Four fuse holders stand side by side in a solar combiner box, at 17.8 mm pitch. This conductor joins their upper terminals and brings the current to the third, where one output lead leaves.

Measure down from the holders' tops and from the plane where conductors meet in the clamps. Each terminal's mouth is 9.5 mm wide and 12.5 mm deep, and opens 1.52 mm in front of the plane and 2 mm behind it. An M4 screw, 9 mm down, clamps from the front. In the third terminal the lead's blade, 9 mm wide and 2 mm thick, lies behind the plane. Its insulating sleeve rises above the holder, from 1.2 mm behind the plane.

An insulating cover will be slid over the conductor from one end and needs 1.9 mm between it and the holders.

Each string gives up to 15 A at 500 V DC. The third string passes straight from its holder into the lead. Keep to 2 A/mm², as the shut box reaches about 47 °C. 4,000 a year are needed.

The output lead's sleeve fills the space behind the terminals, so the strip runs forward from the pins. It is laser-cut from 1.52 mm ETP copper, and all four pins are folded down in one stroke. Tin plating keeps the clamped faces from tarnishing.

Three pins are 5 mm wide and reach 12 mm into the terminals, 1 mm past the edge of the M4 screw. Each carries one string: 15/7.6 = 1.97 A/mm². Pins 4 mm wide would run at 15/6.1 = 2.5 A/mm², which is over the limit.

The third tooth collects the three other strings, 45 A. A 5 mm pin would run at 45/7.6 = 5.9 A/mm² there. The tooth is therefore 9 mm wide, as wide as the lead's blade and 0.5 mm narrower than the mouth: 45/13.7 = 3.3 A/mm², which is still too much.

Between the pins the strip is 10.2 mm wide. It carries two strings at most, so 30/15.5 = 1.9 A/mm². At 9.2 mm it would run at 30/14 = 2.1 A/mm², just over the limit. It lies 1.9 mm above the holders, which leaves room for the cover's lower wall.

The third tooth misses the limit of 2 A/mm² by 1.3 A/mm², and no tooth can meet it in these holders: one that filled the mouth, 9.5 mm wide and 1.52 mm thick, would still run at 45/14.4 = 3.1 A/mm². The lead engineer must choose before the conductor is made. Either the holders are changed for ones whose mouths open 2.5 mm in front of the plane, and the copper becomes 2.5 mm thick: 45/22.5 = 2 A/mm² in the tooth, and less elsewhere. Or each string is held to 9 A: 27/13.7 = 2 A/mm².

The part in FreeCAD (millimetres):

```python
"""Comb busbar."""

import math

import FreeCAD as App
import Part
from FreeCAD import Vector

HOLDER_W = 17.8
BLADE_W, BLADE_T, BLADE_L = 5, 1.52, 12  # comb pins 5 x 1.5 at 17.8
FEED_W = 9
COMB_W = 14  # leaves 10.2 between the pins, for two strings
COMB_RISE = 1.9
COMB_L = 3 * HOLDER_W + BLADE_W


def comb_section(x):
    """Section of bent sheet, in the plane at x."""
    inner, outer = BLADE_T, 2 * BLADE_T  # bend radii
    top = COMB_RISE + BLADE_T
    bend_y, bend_z = -outer, top - outer
    diagonal = math.sqrt(0.5)

    def bend_point(radius):
        return Vector(x, bend_y + radius * diagonal, bend_z + radius * diagonal)

    p1 = Vector(x, -COMB_W, top)
    p2 = Vector(x, bend_y, top)
    p3 = Vector(x, 0, bend_z)
    p4 = Vector(x, 0, -BLADE_L)
    p5 = Vector(x, -BLADE_T, -BLADE_L)
    p6 = Vector(x, -BLADE_T, bend_z)
    p7 = Vector(x, bend_y, COMB_RISE)
    p8 = Vector(x, -COMB_W, COMB_RISE)
    edges = [
        Part.LineSegment(p1, p2).toShape(),
        Part.Arc(p2, bend_point(outer), p3).toShape(),
        Part.LineSegment(p3, p4).toShape(),
        Part.LineSegment(p4, p5).toShape(),
        Part.LineSegment(p5, p6).toShape(),
        Part.Arc(p6, bend_point(inner), p7).toShape(),
        Part.LineSegment(p7, p8).toShape(),
        Part.LineSegment(p8, p1).toShape(),
    ]
    return Part.Face(Part.Wire(edges))


# Copper strip with four pins bent down into the fuse holders; the third is the wide feed tooth
comb = comb_section(-COMB_L / 2).extrude(Vector(COMB_L, 0, 0))
gap_w = HOLDER_W - BLADE_W
for x in (-HOLDER_W, 0, HOLDER_W):
    corner = Vector(x - gap_w / 2, -2.5 * BLADE_T, -BLADE_L)
    comb = comb.cut(Part.makeBox(gap_w, 5 * BLADE_T, 2 * BLADE_L, corner))
feed = comb_section(HOLDER_W / 2 - FEED_W / 2).extrude(Vector(FEED_W, 0, 0))
comb = comb.fuse(feed).removeSplitter()

result = comb
Part.show(result)
```
